- 200 a year, for the base of an indoor robot whose column turns 330°.
- The part is the fixed end stop. It stands on a steel floor plate, centred 425 mm from the turning axis, and is hit from either side.
- What hits it: a flat-sided dog, 40 mm thick, its sides parallel to its own radius. It spans radii 370 to 470 mm and starts 29 mm above the plate.
- Between them, on each side: a bought buffer, 100 mm across and 50 mm thick, with an M10 stud 14 mm long, rated 690 J at 50 kN.
- The dog touches a buffer when its centreline is 13° from the stop's, and compresses it over the next 5°.
- The turning ring's edge is at radius 355 mm.

The dog swings, so its face changes angle as it squeezes the buffer. Half way through the stroke it stands about 10° from the stop's centreline. I tilt each side of the block by 10°, so the dog lies flat on the buffer there. That makes a wedge, 28 mm wide at its inner end and 64 mm at the outer, which two mitre cuts give from flat bar.

It is 100 mm long radially, so its sloping face backs the whole buffer and its inner end stays 20 mm off the turning ring. The buffers sit 78 mm up: their lower rims are then at 28 mm, about level with the dog's underside, and the 130 mm block covers their tops.

At the foot, 50 kN × 78 mm = 3.9 kN m bends a section of 29,200 mm³: 133 MPa. That is less than half of what S355 bears, and it welds well to the plate. The M10 threads are 17 mm deep for the 14 mm studs.

CAD program (build123d, mm):

```python
"""Slew stop. A wedge, y outward; the dog lies flat on a buffer half way through its stroke."""

import math
from build123d import *

PITCH = {3: 0.5, 4: 0.7, 5: 0.8, 6: 1, 8: 1.25, 10: 1.5, 12: 1.75, 14: 2, 16: 2, 20: 2.5}
TAP_DRILL = {3: 2.5, 4: 3.3, 5: 4.2, 6: 5, 8: 6.8, 10: 8.5, 12: 10.2, 14: 12, 16: 14, 20: 17.5}
SLEW_STOP_W = 100
SLEW_STOP_T = 46
SLEW_STOP_H = 130
SLEW_STOP_EYE = 78
SLEW_STOP_MITRE = 10
BUFFER_THREAD = 17
DOWN = (Align.CENTER, Align.CENTER, Align.MAX)


def chamfered(points):
    """A corner (r, z, c) is broken by c."""
    out = []
    for before, p, after in zip(points[-1:] + points, points, points[1:] + points[:1]):
        if len(p) == 2:
            out.append(p)
        else:
            out += [tuple(p[i] + (q[i] - p[i]) * p[2] / math.dist(p[:2], q[:2]) for i in (0, 1)) for q in (before, after)]
    return out


def outline(points, plane=Plane.XY):
    with BuildSketch(plane) as sketch:
        with BuildLine():
            Polyline(*chamfered(list(points)), close=True)
        make_face()
    return sketch.sketch


def drilled(d, depth):
    Cylinder(d / 2, depth, align=DOWN, mode=Mode.SUBTRACT)


def drill_depth(size, depth):
    return depth + 3 * PITCH[size]


def tapped(size, depth):
    """A blind thread, with the tap drill's hole three pitches deeper."""
    drilled(size, depth)
    drilled(TAP_DRILL[size], drill_depth(size, depth))


SLEW_STOP_FACES = [Pos(side * SLEW_STOP_T / 2, 0, SLEW_STOP_EYE) * Rot(0, 0, -side * SLEW_STOP_MITRE) * Rot(0, 90 * side, 0) for side in (-1, 1)]

end, half, flare = SLEW_STOP_W / 2, SLEW_STOP_T / 2, SLEW_STOP_W / 2 * math.tan(math.radians(SLEW_STOP_MITRE))
with BuildPart() as stop:
    extrude(outline([(flare - half, -end), (half - flare, -end), (half + flare, end), (-half - flare, end)]), SLEW_STOP_H)
    with Locations(*SLEW_STOP_FACES):
        tapped(10, BUFFER_THREAD)

result = stop.part
```
